- Inside a small quadcopter's body, this plate clamps four arm roots against the belly plate and carries the main boards on its other face.
- Datum: body centre, x to the nose.
- Arm screws arrive through the arms and need threads here: M3 at (±6, ±5.4), tightened to 1,000 N; M2.5 at (±13.74, ±16.46), to 800 N.
- Main boards: M2 threads at (±10, ±10), screws entering from the board side. The arms lie directly behind these points and may not be drilled.
- The threads must stay put when an arm is changed with the body closed.
- Room: posts have their near faces at x = -19.3, y = ±13.7; side plates start at x = 21.4, y = ±12.
- Light, non-conducting, used in the damp.
- Needed: 300 a year.

Threads cut in thin laminate would strip, so the plate takes knurled steel press nuts and only has to offer them good seats. It is routed from 2 mm phenolic laminate, which is light and insulates.

The seats are 4.25 mm for M3 and M2.5, and 3.75 mm for M2. They are left square-edged so that each nut bears on the full face round its hole. A 5.56 mm nut body on a 4.25 mm seat has 10.1 mm² of bearing, and 1,000 N gives 99 MPa. The nuts go in from the board side, so the arm screws pull them home. Their shanks are 1.53 mm long and stop short of the arms. The board screws pull the other way, and there only the knurl holds.

The outline is an X, 36.8 × 47.1 mm, with a lobe round each outer screw and 0.9 mm to the posts. The nearest nut bodies are 0.5 mm apart. A 5 mm hole opens the centre.

CAD program (CadQuery, mm):

```python
"""Clamp plate. The press nuts enter at z = 0 and bear on the full face round their seats."""

import math
import cadquery as cq

PLATE_T = 2
PLATE_CHAMFER = 0.4  # outline only
INNER_SCREW = (6, 5.4)
ARM_ANGLE = 55
SCREW_SPAN = 13.5
ARM_COS, ARM_SIN = math.cos(math.radians(ARM_ANGLE)), math.sin(math.radians(ARM_ANGLE))
OUTER_SCREW = (INNER_SCREW[0] + SCREW_SPAN * ARM_COS, INNER_SCREW[1] + SCREW_SPAN * ARM_SIN)
STACK_PITCH = 20
NUT_SEAT_D = 4.25  # M2.5 and M3: the catalogue's hole is 4.22 to 4.30, square-edged
STACK_SEAT_D = 3.75  # M2: the catalogue's hole is 3.73 to 3.81, square-edged
CLAMP_QUARTER = [(10.8, 0, 8), (18.4, 12.5, 6), (18.4, 21, 4), (13.2, 24.4, 3), (0, 11.2, 8)]  # a quarter of the outline: corners (x, y, radius)
CLAMP_BORE = 5


def across(points):
    """The same points on the other side of the X axis."""
    return [(x, -y, *rest) for x, y, *rest in points]


def behind(points):
    """The same points on the other side of the Y axis."""
    return [(-x, y, *rest) for x, y, *rest in points]


def whole(half):
    """A closed run of corners from its half."""
    return half + [c for c in reversed(across(half)) if c[1]]


def pair(*points):
    return [p for x, y in points for p in ((x, y), (x, -y))]


def four(point):
    return pair(point, *behind([point]))


def profile(corners):
    """A sketch through corners, each rounded by its own radius."""
    points = [c[:2] for c in corners]
    sketch = cq.Sketch().polygon(points + points[:1])
    for x, y, radius in corners:
        sketch = sketch.vertices(cq.selectors.NearestToPointSelector((x, y, 0))).fillet(radius).reset()
    return sketch


CLAMP_OUTLINE = whole(CLAMP_QUARTER + behind(CLAMP_QUARTER[-2::-1]))
STACK_HOLES = four((STACK_PITCH / 2, STACK_PITCH / 2))
CLAMP_HOLES = [(NUT_SEAT_D, four(INNER_SCREW) + four(OUTER_SCREW)), (STACK_SEAT_D, STACK_HOLES), (CLAMP_BORE, [(0, 0)])]

plate = (
    cq.Workplane("XY")
    .placeSketch(profile(CLAMP_OUTLINE))
    .extrude(PLATE_T)
    .faces("|Z")
    .edges()
    .chamfer(PLATE_CHAMFER)
)
for d, places in CLAMP_HOLES:
    plate = plate.faces(">Z").workplane(origin=(0, 0, PLATE_T)).pushPoints(places).hole(d)

result = plate
```
